Design the fixed pin on which a machine's idle link swings. It goes in from the front through two plates. Depths in mm from the front plate's outer face:

- In front of the plate: 8 mm of room, beyond which the driven link sweeps across the pin's head.
- 0 to 15: front plate, bore 36, with four M4 threads on a 58 circle.
- 23 to 82: two taper roller bearings with a spacer, bore 30. They must be clamped endwise.
- 82 to 161: a loose sleeve, bore 30, seated in the back plate from 145 to 160.
- At 161: an end washer for an M10 screw.

The pin must not turn. When a casting sticks, the link twists sideways with an estimated 820 N m, shared between the two plates. The link swings through about 185 degrees each way, several times a minute, in release-agent spray. Fitters must be able to take the pin out from the front. We make 200 machines a year, with one pin in each.

Bending decides the material. The plates are 145 mm apart between their middles, so 820 N m puts 820 / 0.145 = 5.7 kN on each. About 79 mm from the back plate's middle the 30 mm section sees 447 N m, or 447 / 2.65 cm³ = 169 MPa. Quenched and tempered 42CrMo4 carries that with room for repeated loads.

The pin is turned from bar against the tailstock, because it is slender. A 36 mm shank fills the front plate and ends in a shoulder at 23 mm, where the first bearing seats. The 30 mm part ends at 160 mm, 1 mm short of the sleeve, so the washer clamps sleeve and bearings and not the pin's own end.

A 70 x 6 mm flange takes the four M4 screws, which stop rotation. Their heads sit in 4 mm counterbores, so the driven link passes 2 mm clear of them. The flange lies flat on the plate and by itself offers no hold for pulling the pin from the front, least of all once spray has rusted the pin in. So the head has an M8 thread, 12 mm deep, in its middle for a puller. Blackening is enough, since the running surfaces are in the bearings.

The model, in OpenSCAD:

```openscad
// Rear pin.

$fn = 96;

PITCH = [[3, 0.5], [4, 0.7], [5, 0.8], [6, 1], [8, 1.25], [10, 1.5]];
CORE = [[3, 2.5], [4, 3.3], [5, 4.2], [6, 5], [8, 6.8], [10, 8.5]];
CLEAR = [[3, 3.4], [4, 4.5], [5, 5.5], [6, 6.6], [8, 9], [10, 11]];
SINK = [[4, 8], [5, 9.5], [6, 11], [8, 14]];
LEAD_IN = 0.5;
SLIP = 0.02;  // comes off a shaft that slides into an H7 bore
EPS = 0.01;

REAR_Y = 52.5;
CONE_W = 17;
PIVOT_SPACER_L = 25;
PIVOT_STACK = 2 * CONE_W + PIVOT_SPACER_L;
PIN_D = 30;
PIN_SHANK = 36;
END_THREAD = 18;
PULLER_THREAD = 12;
CAP_T = 6;
REAR_CAP_D = 70;
REAR_CAP_CIRCLE = 58;
HOUSING_DEPTH = 160;

// A hole down from the origin, open at the top.
module drill(d, depth) {
    translate([0, 0, -depth])
        cylinder(d = d, h = depth + EPS);
}

// Blind thread, drilled three pitches deeper.
module tap(m, depth) {
    drill(m, depth);
    drill(lookup(m, CORE), depth + 3 * lookup(m, PITCH));
}

// Counterbored hole for a cap screw.
module sink(m, through, depth) {
    drill(lookup(m, CLEAR), through + EPS);
    drill(lookup(m, SINK), depth);
}

BOSS_Y = REAR_Y + PIVOT_STACK / 2;  // where the bearings on this pin end at the back

// The head stands on z = 0, and the pin points to -Z.
module pin_features(head_d, head_t, length, shoulder) {
    shank = (PIN_SHANK - SLIP) / 2;
    r = (PIN_D - SLIP) / 2;
    difference() {
        rotate_extrude()
            polygon([
                [0, -length],
                [r - 1, -length],
                [r, -length + 1],
                [r, -shoulder],
                [shank - LEAD_IN, -shoulder],
                [shank, -shoulder + LEAD_IN],
                [shank, 0],
                [head_d / 2, 0],
                [head_d / 2, head_t - LEAD_IN],
                [head_d / 2 - LEAD_IN, head_t],
                [0, head_t]
            ]);
        translate([0, 0, -length])
            mirror([0, 0, 1])
                tap(10, END_THREAD);
    }
}

REAR_PIN_END = HOUSING_DEPTH + 1;
CAP_SINK = 4;

difference() {
    pin_features(REAR_CAP_D, CAP_T, REAR_PIN_END - 1, BOSS_Y - PIVOT_STACK);
    translate([0, 0, CAP_T]) {
        for (a = [0:90:270])
            rotate([0, 0, a])
                translate([REAR_CAP_CIRCLE / 2, 0, 0])
                    sink(4, CAP_T, CAP_SINK);
        tap(8, PULLER_THREAD);  // for a puller
    }
}
```
